- Top plate of a robot's frame: it carries the drive of a 3 kg turning head and steadies four body covers. 50 a year, indoors.
- Datum: the head's axis (z) and the deck's underside.
- Frame: four 20 mm square bars with M8 threads at (±80, ±80).
- Bearing housing, below: 82 across, four M4 on radius 36 at 45°, 4 mm locating pins at (0, ±36), the one at −36 a diamond pin. A 46 mm collar passes through. The upper bearing, 62 across, lies flush with the housing's top, and the deck must keep its outer ring in.
- Motor, below, at x = 69: 22 mm boss, four M3 on a 35 circle. The belt needs ±1 mm of travel and pulls with up to 80 N.
- Sensor bracket: M4 at (−58, ±14), to be shifted 0.5 mm. Slip-ring stay: M4 at (0, −52).
- Covers: they touch 13.7 below the datum, 38.3° each side of ±x and ±y, 177.6 from the axis, leaning 14.4°. Those on ±x need M4 fixings.
- Covers' inside at deck level: radius 174.

One bent sheet can replace a plate with eight brackets. I choose 5052-H32, 3 mm thick, because it bends without cracking at an inside radius of 3 mm.

The disc is 292 mm across, which covers the bars at 113 mm radius with room for their screw heads. Eight tabs, 15 mm wide, fold down and lean 14.4° to lie against the covers. The four on the side covers have 5.4 mm holes for clinched M4 nuts, since 3 mm of aluminium is a poor thread for a cover that is often removed. The other four only back the covers.

The centre hole is 57 mm, clear of the collar, and its rim laps 2.5 mm over the bearing's outer ring to keep it in. Two holes are reamed to 4 mm for the locating pins, so the head returns to its place after service. The motor's boss and screws sit in slots with 2 mm of travel to tension the belt. The sensor bracket gets 5 mm holes round its M4 screws, for the 0.5 mm shift.

CAD program (build123d, mm):

```python
"""Head deck: the top one, level 2, of the robot's three tabbed plates or rings.

The part's z = 0 is its underside; the constants that end in _Z are heights from the floor.
"""

import math
from collections import namedtuple
from build123d import *

DOWN = (Align.CENTER, Align.CENTER, Align.MAX)
SIDES = (1, -1)
PITCH = {3: 0.5, 4: 0.7, 5: 0.8, 6: 1, 8: 1.25}  # ISO 261 coarse threads
CLEAR = {3: 3.4, 4: 4.5, 5: 5.5, 6: 6.6, 8: 9}  # ISO 273 clearance holes
CLINCH_HOLE = 5.4  # M4 self-clinching nut
LEAD_IN = 0.5
WALL = 3
BODY_R, BODY_WIDEST_Z, BODY_ARC = 234, 665, 1700
WAIST_Z, WAIST_ARC = 520, 370
SHOULDER_Z = 1101
SHOULDER_ARC = 30
SCREW_FROM_SEAM = 21
COVER_SCREW_Z = (535, 810, 1088)
UPRIGHT = 80
SHEET = 3  # the deck's thickness
SHELF_Z = (WAIST_Z, 795)
SHELF_R = 212
HEAD_DECK_Z, HEAD_DECK_R = 1101, 146
RING_TAB_W, RING_TAB_PAST = (18, 18, 15), 9  # by level
READER_SCREW = (58, 14)
HEAD_HOUSING_PCD = 72
HEAD_THROAT = 57
HANGER_HOLE = 5
SLIP_TAB_R = 52
BELT_CENTRES = 69
HEAD_MOTOR_PCD = 35
HEAD_MOTOR_BOSS = 22
BELT_TAKE_UP = 2
QUARTERS = (0, 180, 90, 270)  # the covers on -y, +y, +x, -x


def corners(half_x, half_y):
    return [(sx * half_x, sy * half_y) for sy in SIDES for sx in SIDES]


def circle_of(diameter, count, start=0):
    turns = [math.radians(start + 360 * k / count) for k in range(count)]
    return [(diameter / 2 * math.cos(a), diameter / 2 * math.sin(a)) for a in turns]


Bore = namedtuple("Bore", "kind d depth at")


def bores(kind, d, depth, face, spots=((0, 0),)):
    """Drilled, reamed or tapped holes at spots of a face."""
    return [Bore(kind, d, depth, face * Pos(*spot)) for spot in spots]


def drill_for(bore):
    """Diameter and depth of the drill that starts a hole."""
    if bore.kind == "tap":
        return round(bore.d - PITCH[bore.d], 1), bore.depth + 3 * PITCH[bore.d]
    return (bore.d - 0.2, bore.depth) if bore.kind == "ream" else (bore.d, bore.depth)


def sink(places, d, depth):
    """A flat-bottomed hole under each place, in the part being built."""
    with Locations(*places):
        Cylinder(d / 2, depth, align=DOWN, mode=Mode.SUBTRACT)


def drill(holes):
    """Cuts a table of holes in the part being built."""
    for kind, d, depth in dict.fromkeys(hole[:3] for hole in holes):
        alike = [hole for hole in holes if hole[:3] == (kind, d, depth)]
        mouths = [hole.at for hole in alike]
        sink(mouths, d, depth)
        if kind == "tap":
            sink(mouths, *drill_for(alike[0]))
        if kind == "ream":
            with Locations(*mouths):
                Cone(d / 2, d / 2 + LEAD_IN, LEAD_IN, align=DOWN, mode=Mode.SUBTRACT)


def bent(middle_line, thickness):
    """The section of a sheet along its middle line, with inside radii of one thickness."""
    with BuildSketch() as section:
        with BuildLine():
            FilletPolyline(*middle_line, radius=1.5 * thickness)
        trace(line_width=thickness)
    return section.sketch


def body_arc(z):
    """Centre (r, z) and radius of the arc that holds at this height."""
    centre = BODY_R - BODY_ARC
    if WAIST_Z <= z <= SHOULDER_Z:
        return centre, BODY_WIDEST_Z, BODY_ARC
    joint, radius = (WAIST_Z, WAIST_ARC) if z < WAIST_Z else (SHOULDER_Z, SHOULDER_ARC)
    lean = math.asin((joint - BODY_WIDEST_Z) / BODY_ARC)
    return centre + (BODY_ARC - radius) * math.cos(lean), BODY_WIDEST_Z + (BODY_ARC - radius) * math.sin(lean), radius


def body_radius(z, depth=0):
    r, level, radius = body_arc(z)
    return r + math.sqrt((radius - depth) ** 2 - (z - level) ** 2)


def body_lean(z):
    _, level, radius = body_arc(z)
    return math.degrees(math.asin((z - level) / radius))


def on_body(azimuth, z, depth=0):
    """A place at a depth under the skin, with its z outward and its y up."""
    return Rot(0, 0, azimuth) * Pos(0, -body_radius(z), z) * Rot(90 - body_lean(z), 0, 0) * Pos(0, 0, -depth)


def cover_screws(level, azimuths):
    """The places of the two screws that each of these panels has at a level."""
    z = COVER_SCREW_Z[level]
    return [on_body(a, z) for a in tab_azimuths(level, azimuths)]


def tab_azimuths(level, azimuths):
    reach = 45 - math.degrees(SCREW_FROM_SEAM / body_radius(COVER_SCREW_Z[level]))
    return [a + s * reach for a in azimuths for s in SIDES]


def top(z):
    return Pos(0, 0, z)


def under(z):
    """A face that looks down, with spots (-x, y)."""
    return Pos(0, 0, z) * Rot(0, 180, 0)


THROUGH_SHEET = SHEET + 2
RING_Z = (*SHELF_Z, HEAD_DECK_Z)
RING_PANELS = (QUARTERS, QUARTERS[2:], QUARTERS)  # the panels that lie on each ring's tabs
SCREWED_PANELS = (QUARTERS, QUARTERS[2:], QUARTERS[2:])
TAB_BORES = [[Bore("drill", CLINCH_HOLE, THROUGH_SHEET, top(-RING_Z[level]) * at * top(-WALL)) for at in cover_screws(level, SCREWED_PANELS[level])]
             for level in range(3)]
HEAD_SCREWS, HEAD_DOWELS = circle_of(HEAD_HOUSING_PCD, 4, 45), circle_of(HEAD_HOUSING_PCD, 2, 90)
HEAD_MOTOR_SPOTS = [(BELT_CENTRES + x, y) for x, y in circle_of(HEAD_MOTOR_PCD, 4, 45)]
HANGER_SPOTS = [(-READER_SCREW[0], s * READER_SCREW[1]) for s in SIDES]
STAY_SPOT = (0, -SLIP_TAB_R)
HEAD_DECK_BORES = TAB_BORES[2] + bores("ream", 4, THROUGH_SHEET, under(0), HEAD_DOWELS)


def pierce(d, spots):
    """Round holes in the sketch being drawn."""
    with Locations(*spots):
        Circle(d / 2, mode=Mode.SUBTRACT)


def tab_sag(level):
    """A flat tab meets the curved panel with its edges; its middle lies this much deeper."""
    return (RING_TAB_W[level] / 2) ** 2 / (2 * body_radius(COVER_SCREW_Z[level], WALL))


def tab_line(level):
    """The middle line (radius, height) of a ring's tab, which leans as the panel does."""
    place = on_body(0, COVER_SCREW_Z[level], WALL + tab_sag(level) + SHEET / 2)
    screw, tip = [(-p.Y, p.Z - RING_Z[level]) for p in (place.position, (place * Pos(0, RING_TAB_PAST if level < 2 else -RING_TAB_PAST)).position)]
    knee = screw[0] + (screw[1] - SHEET / 2) * math.tan(math.radians(body_lean(COVER_SCREW_Z[level])))
    return [((SHELF_R if level < 2 else HEAD_DECK_R) - 5, SHEET / 2), (knee, SHEET / 2), tip]


def head_deck_outline():
    with BuildSketch() as outline:
        Circle(HEAD_DECK_R)
        pierce(HEAD_THROAT, [(0, 0)])
        pierce(CLEAR[8], corners(UPRIGHT, UPRIGHT))
        pierce(CLEAR[4], [*HEAD_SCREWS, STAY_SPOT])
        pierce(HANGER_HOLE, HANGER_SPOTS)  # the sensor bracket slides until the sensor meets the bearing housing
        with Locations((BELT_CENTRES, 0)):  # the motor slides to tension the belt
            SlotCenterToCenter(BELT_TAKE_UP, HEAD_MOTOR_BOSS + 0.3, mode=Mode.SUBTRACT)
        with Locations(*HEAD_MOTOR_SPOTS):
            SlotCenterToCenter(BELT_TAKE_UP, CLEAR[3], mode=Mode.SUBTRACT)
    return outline.sketch


level = 2
outline = head_deck_outline()
holes = HEAD_DECK_BORES

with BuildPart() as plate:
    extrude(outline, amount=SHEET)
    with BuildSketch(*[Plane.XZ.rotated((0, 0, a - 90)) for a in tab_azimuths(level, RING_PANELS[level])]):
        add(bent(tab_line(level), SHEET))
    extrude(amount=RING_TAB_W[level] / 2, both=True)
    drill(holes)

result = plate.part
```
